Design the driven pulley for the wrist-bend belt of a robot arm. The belt has round teeth of 4.5 mm pitch and is 6 mm wide; the motor's pulley has 22 teeth and a rim on its inner side only. Yours turns at 11/12 of the motor's speed, up to 5,500 rpm, with peaks of 0.8 N m.

Datum is the outer face of the shaft's ball bearing, counting outward. The shaft is 8 mm thick, ends at 8.3 mm, and has a 2 mm key and an M3 thread in its end for a screw with a 12 mm washer. The belt runs from 2.1 to 8.1 mm. A fixed retainer, 43 mm across with a 14.5 mm hole, stands out to 0.9 mm. The cover's inside is at 12.8 mm and leaves a radius of 31 mm.

It runs dry under the cover. 400 a year.

A speed of 11/12 against 22 teeth means 24 teeth, 33.6 mm across their tips. At 0.8 N m the belt pulls with under 50 N, so 6061-T6 is strong enough and keeps the fast-turning mass low. The blank is turned, the 24 round grooves are milled, the keyway is broached and the piece is anodised.

A 10 mm boss, 1.5 mm long, passes through the retainer's hole and bears on the bearing's inner ring, which leaves the teeth 0.6 mm clear of the retainer. The toothed face is 6.9 mm wide for the 6 mm belt.

Only the outer side has a rim, 38 mm across. The motor's pulley guides the belt on the other side, and the belt can be slipped on.

The end washer sits in a 13 mm recess. Its floor lies 0.2 mm beyond the shaft's end, so the screw clamps pulley and bearing, not the shaft.

The model, in build123d:

```python
"""Bend pulley. z = 0 is the rim's outer face, 10 mm outward of the bearing's face; z runs inward, and the boss meets the bearing at z = 10."""

import math
from collections import namedtuple
from build123d import *

X = Vector(1, 0, 0)
PITCH = {3: 0.5, 4: 0.7, 5: 0.8, 6: 1, 8: 1.25, 9.728: 0.907, 10: 1.5, 12: 1.75, 14: 1, 25: 1.5, 30: 1.5}
Holes = namedtuple("Holes", "at out d depth kind through sink above", defaults=("drill", False, None, 0))  # kind: drill, tap, ream, countersink; sink: (d, depth)
Bore = namedtuple("Bore", "at out steps fits above", defaults=((), 6))  # steps: (d, depth); depth 0 is a spot face
Flat = namedtuple("Flat", "at out along size r above", defaults=(10.5, 6))
Groove = namedtuple("Groove", "at out d width")  # in a bore; "at" lies on its deeper flank
Slots = namedtuple("Slots", "at out along d travel depth")  # round-ended; travel is from centre to centre
Turned = namedtuple("Turned", "outside inside edge", defaults=((), 0.4))  # steps (d, length) from z = 0; d = 0 inside is solid


def frame(origin, z_dir, x_dir=None):
    return (Plane(origin=origin, z_dir=z_dir) if x_dir is None else Plane(origin, x_dir, z_dir)).location


BELT_PITCH = 4.5
BELT_LAND = 0.38
GROOVE = (3, 1.85)
Belt = namedtuple("Belt", "teeth driven driver")
B_BELT = Belt(124, 24, 22)


def pitch_radius(teeth):
    return teeth * BELT_PITCH / (2 * math.pi)


PULLEY_KEY, PULLEY_KEYWAY = (2, 6), (2.8, 5.1)  # DIN 6885, in the driven pulleys: width and length; floor and roof from the axis
PULLEY_SET_SCREW = Holes([(9, 0, 8)], X, 3, 6, "tap", True)  # in the motors' pulleys, on the flat


def pulley(teeth, driven):
    """The blank, and where its teeth begin and end. An end screw clamps a driven pulley against its bearing's inner ring, and a motor's against its shaft's shoulder. The two pulleys of a belt have their rims on opposite sides."""
    tips = round(2 * (pitch_radius(teeth) - BELT_LAND), 2)
    if driven:
        return Turned([(round(tips + 4), 1.6), (tips, 6.9), (10, 1.5)], [(13, 1.5), (8, 8.5)], 0.2), (1.6, 8.5)
    return Turned([(11.5, 1), (18, 13.3), (round(tips + 4), 1.2), (tips, 7.5)], [(8, 22.2), (13, 0.8)], 0.2), (15.5, 23)


def outline(plane, corners):
    """A polygon; a corner with a third number is rounded by that radius."""
    with BuildSketch(plane) as sketch:
        with BuildLine():
            Polyline(*[c[:2] for c in corners], close=True)
        make_face()
        for c in corners:
            if len(c) > 2:
                fillet(sketch.vertices().sort_by_distance((c[0], c[1], 0))[0], c[2])
    return sketch.sketch


def oblong(plane, size, r, at=(0, 0)):
    with BuildSketch(plane) as sketch:
        with Locations(at):
            RectangleRounded(*size, r)
    return sketch.sketch


def slot(plane, op):
    with BuildSketch(plane) as sketch:
        SlotCenterToCenter(op.travel, op.d)
    return sketch.sketch


def contour(steps, edge, inside=False, z=0, ends=(9, 9)):
    """(radius, z) along turned steps, with a lead-in chamfer on each edge that stands proud."""
    sign, line = -1 if inside else 1, []
    for k, (d, length) in enumerate(steps):
        proud = [sign * (d - steps[j][0]) / 2 if 0 <= j < len(steps) else ends[j > 0] for j in (k - 1, k + 1)]
        first, last = [edge if d > 6 * inside and p > 1.5 * edge and length > 1.5 * edge else 0 for p in proud]
        line += [(d / 2 - sign * first, z)] * bool(first) + [(d / 2, z + first), (d / 2, z + length - last)] + [(d / 2 - sign * last, z + length)] * bool(last)
        z += length
    return line


def half_section(piece):
    outer = contour(piece.outside, piece.edge)
    inner = contour(piece.inside, piece.edge, True) or [(0, 0), (0, outer[-1][1])]
    return outline(Plane.XZ, outer + inner[::-1])


def drill_size(holes):
    return round(holes.d - (PITCH[holes.d] if holes.kind == "tap" else 0.2 * (holes.kind == "ream")), 1)


def drilled_depth(holes):
    """How deep the drill's full diameter goes."""
    return holes.depth + 0.6 * holes.through + (2 * PITCH[holes.d] if holes.kind == "tap" else 1.5 * (holes.kind == "ream"))


def cutter(op):
    """What one hole, bore or groove takes away, with its mouth on z = 0."""
    if isinstance(op, Bore):
        line, top = [(0, op.above)], op.above
        for d, depth in op.steps:
            mouth = min(top, 0)
            lead = [(d / 2 + 0.5, top)] * (top > 0) + [(d / 2 + 0.5, mouth), (d / 2, mouth - 0.5)] if d in op.fits else [(d / 2, top)]
            line, top = line + lead + [(d / 2, -depth)], -depth
        line.append((0, top))
    elif isinstance(op, Groove):
        line = [(0, op.width), (op.d / 2, op.width), (op.d / 2, 0), (0, 0)]
    else:
        r, deep, top = drill_size(op) / 2, drilled_depth(op), op.above + 0.5
        cone = (op.sink[0] - op.d) / 2 if op.kind == "countersink" else 0
        line = [(0, top)] + ([(op.sink[0] / 2, top), (op.sink[0] / 2, -op.sink[1]), (op.d / 2, -op.sink[1] - cone)] if op.sink else [(op.d / 2, top)])
        if op.through:
            line += [(op.d / 2, -op.depth - 0.6), (0, -op.depth - 0.6)]
        else:
            line += [(op.d / 2, -op.depth), (r, -op.depth)] * (op.kind != "drill") + [(r, -deep), (0, -deep - 0.364 * r)]
    with BuildPart() as tool:
        revolve(outline(Plane.XZ, line), Axis.Z)
    return tool.part


def machine(*ops):
    """Cuts faces, bores and holes from the part that is being built."""
    for op in ops:
        if isinstance(op, Flat):
            extrude(oblong(Plane(op.at, op.along, op.out), op.size, op.r), op.above, mode=Mode.SUBTRACT)
        elif isinstance(op, Slots):
            for at in op.at:
                extrude(slot(Plane(at, op.along, op.out).offset(-op.depth), op), op.depth + 0.5, mode=Mode.SUBTRACT)
        else:
            tool = cutter(op)
            with Locations(*[frame(p, op.out) * Rot(0, 0, 17) for p in (op.at if isinstance(op, Holes) else [op.at])]):
                add(tool, mode=Mode.SUBTRACT)


def groove_centre(teeth):
    return round(pitch_radius(teeth) - BELT_LAND - GROOVE[1] + GROOVE[0] / 2, 2)


teeth = B_BELT.driven
driven = True

blank, (low, high) = pulley(teeth, driven)
with BuildPart() as wheel:
    revolve(half_section(blank), Axis.Z)
    with BuildSketch(Plane.XY.offset(low)):
        with PolarLocations(groove_centre(teeth) + 1, teeth):
            SlotCenterToCenter(2, GROOVE[0])
    extrude(amount=high - low, mode=Mode.SUBTRACT)
    if driven:
        Box(PULLEY_KEYWAY[1], PULLEY_KEY[0], 10, align=(Align.MIN, Align.CENTER, Align.MIN), mode=Mode.SUBTRACT)
    else:
        machine(PULLEY_SET_SCREW)

result = wheel.part
```
